- Holds the outer ring of a robot's elbow bearing in its aluminium housing.
- The bearing is a crossed roller, 50 x 80 x 13 mm, seated flush with the housing metal round it. Heights are from that face.
- A shaft nut of 65 mm turns on the inner ring and stands 10 mm high.
- A roller chain runs over the same place, 6.4 mm above the face, and covers radii from 35 to 51 mm.
- That face is the floor of a round recess, 102.5 mm in diameter and 5 mm deep. Above it the chain case leaves a round space of 104 mm diameter.
- Chain pull tilts the bearing with up to 200 N m.
- Greased and enclosed; 12 a year.

Everything here has to stay under the chain. The ring is 5 mm thick, which leaves 1.4 mm below the links. Eight M4 screws sit on a 90 mm circle, most of them right beneath the chain, so their heads are countersunk. A button head stands 2.2 mm proud and would touch.

The 72 mm bore overlaps the 80 mm outer ring by 4 mm all round and clears the turning nut by 3.5. The outside is 102 mm, so the countersinks keep 1.5 mm of edge.

The tilting moment loads the worst screw with 4 x 200 / (8 x 0.09) = 1.1 kN. After countersinking about 2.6 mm of metal is left under each head, so I choose C45 steel over aluminium. The ring is turned, drilled and blackened.

A flat underside would not surely clamp the bearing. It would land on the housing too, and a bearing's width may be about 0.1 mm under size, so the outer ring could rock by that much under the chain's pull. The underside is therefore turned back by 0.2 mm everywhere outside 80 mm diameter, so that it presses on the bearing first. That leaves about 2.6 mm of metal under each screw head, which 1.1 kN shears at only 1100 / (3.14 x 4.5 x 2.6) = 30 MPa.

The part in FreeCAD (millimetres):

```python
"""Bearing retainer."""

import math
import FreeCAD as App
import Part
from FreeCAD import Vector

Z = Vector(0, 0, 1)


def polar(r, angle, centre=(0, 0)):
    return (centre[0] + r * math.cos(math.radians(angle)), centre[1] + r * math.sin(math.radians(angle)))


def circle_of(d, count, start=0):
    return [polar(d / 2, start + 360 * k / count) for k in range(count)]


LEAD_IN = 0.5
CLEAR = {3: 3.4, 4: 4.5, 5: 5.5, 6: 6.6, 8: 9, 10: 11, 12: 12.5, 16: 16.5}
SUNK_HEAD = 2.24  # ISO 10642: the head's diameter in thread diameters
RETAINER_HOLES = circle_of(90, 8)
RETAINER_D = 102
RETAINER_T = 5


def at_z(z, spots):
    return [Vector(x, y, z) for x, y in spots]


def drilled(shape, d, points, out, depth):
    """Holes into a face that looks toward out."""
    return shape.cut([Part.makeCylinder(d / 2, depth, p, -out) for p in points])


def countersunk(shape, m, points, out, depth):
    shape = drilled(shape, CLEAR[m], points, out, depth)
    return shape.cut([Part.makeCone(SUNK_HEAD * m / 2, m / 2, (SUNK_HEAD - 1) * m / 2, p, -out) for p in points])


outer, inner, step = RETAINER_D / 2, 72 / 2, 0.2
profile = [
    (80 / 2, 0),
    (80 / 2, step),  # the step presses on the bearing, clear of the housing
    (outer - LEAD_IN, step),
    (outer, step + LEAD_IN),
    (outer, RETAINER_T - LEAD_IN),
    (outer - LEAD_IN, RETAINER_T),
    (inner + LEAD_IN, RETAINER_T),
    (inner, RETAINER_T - LEAD_IN),
    (inner, LEAD_IN),
    (inner + LEAD_IN, 0),
]
points = [Vector(r, 0, z) for r, z in profile]
ring = Part.Face(Part.makePolygon(points + points[:1])).revolve(Vector(0, 0, 0), Z, 360)
ring = countersunk(ring, 4, at_z(RETAINER_T, RETAINER_HOLES), Z, RETAINER_T)

result = ring
Part.show(result)
```
